Non-return flap in the outlet duct of a pool robot's pump. While another pump runs, no water may come back through this duct.
- Duct: 34 mm wide; hinge axis 14.3 mm above its floor.
- Hinge: open notches in both side walls, about 3.2 mm wide at the bottom, which lies 1.6 mm below the axis; a cover closes them 1.7 mm above it. Cover faces beyond the walls are 38.6 mm apart.
- Seat: a sill 1.6 mm high, and jambs that stand 1.6 mm into the duct.
- Motion: 0 to 90°, opened by 42 L/min, closed without a spring or power.
- Back pressure when shut: up to 5 kPa.
- Works under water, with fine grit.
- Four in each robot: 240,000 a year.

With no spring allowed, only weight can close the flap, and it has to work under water. Polypropylene would float open. Acetal, at about 1.4 g/cm³, sinks, and it turns freely in wet notches.

Leaf and hinge bar are one moulding. The leaf is 33.4 mm wide and 14 high, which leaves 0.3 mm at each side and at the floor, and laps sill and jambs by 1.3 mm. It is 1.3 mm thick. Held between bar and sill, 5 kPa bends it with 0.005 × 14²/8 = 0.12 N mm per millimetre of width, or 0.4 MPa, so it could hardly be too weak.

The bar is 3 mm thick and 37 mm long. Its ends lie in the notches, 0.8 mm short of the cover on each side, so they can't rub there. The flap drops in from above and needs no pin. The mould parts through the bar.

Shut, the flap alone isn't tight, though the brief lets no water back. The bar rests on the bottom of its notches, and 0.3 mm stays open between it and the cover. 5 kPa drives water through at √(2 × 5000/1000) = 3.2 m/s, so 0.6 × 0.3 × 34 = 6 mm² lets about 1.2 L/min back, 3% of the duct's 42 L/min. The cover's designer is therefore asked for a lip over the bar: a strip of polyester film, 0.1 mm thick and 33 mm wide, glued under the cover on the pump's side up to 5 mm before the axis, and free from there to 2 mm beyond it. Back pressure gets above the film and bends it 0.2 mm down onto the bar. With 4000 × 0.1³/12 = 0.33 N mm² per millimetre of width, that takes 8 × 0.33 × 0.2/5⁴ = 0.0008 N/mm², or 0.8 kPa. Without back pressure the film lies clear of the bar, and the flap turns freely. A stiff rib beside the bar wouldn't do: cover and duct can shift about 0.35 mm against each other, but the bar only 0.1 mm in its notches, so the rib would pinch the bar or could leave as much open as before.

The notches still let water past the ends of the bar. Each measures about 9.9 mm², of which the bar fills 7.1, so both together pass up to 0.6 × 5.6 mm² × 3.2 m/s, or about 0.6 L/min, 1.5% of the duct's flow. The brief wants open notches in which the bar turns freely, and these can't be tight. Some water also gets round the film's two free sides. Bent down, each leaves about 0.2 × 5/2 = 0.5 mm² open under the cover, and 0.5 × 0.3 = 0.15 mm² beside it over the bar, so both together pass 0.6 × 1.3 mm² × 3.2 m/s, or about 0.15 L/min. With the notches that makes up to 0.8 L/min, 2% of the duct's flow. The lead engineer must choose before the flap is made: allow this rest, or have another hinge. A trial must show what leaks in all, and that the film's glue lasts in pool water. The model below draws only the flap; the film belongs to the cover. A soft seal on the bar would hold the flap open: under water the leaf weighs only 0.24 g, which turns it with 2.4 mN × 7 mm = 0.017 N mm at most.

The model, in build123d:

```python
"""Outlet flap. Of acetal, which sinks: its weight shuts it under water.

Drawn shut, about the middle of its hinge axis and not from the duct's floor; it opens toward +x."""

from build123d import *

PLAY = 0.3
DECK_Z = 112
DUCT_T, DUCT_H = 1.8, 16
DUCT_Y0 = -10
DUCT_Y1 = 24
DUCT_Z0 = DECK_Z + DUCT_T
DUCT_Z1 = DUCT_Z0 + DUCT_H
FLAP_Z = DUCT_Z1 - 1.7

wide, high = DUCT_Y1 - DUCT_Y0 - 2 * PLAY, FLAP_Z - DUCT_Z0 - PLAY
with BuildPart() as flap:
    Box(1.3, wide, high, align=(Align.MIN, Align.CENTER, Align.MAX))
    Cylinder(1.5, wide + 2 * DUCT_T, rotation=(90, 0, 0))

result = flap.part
```
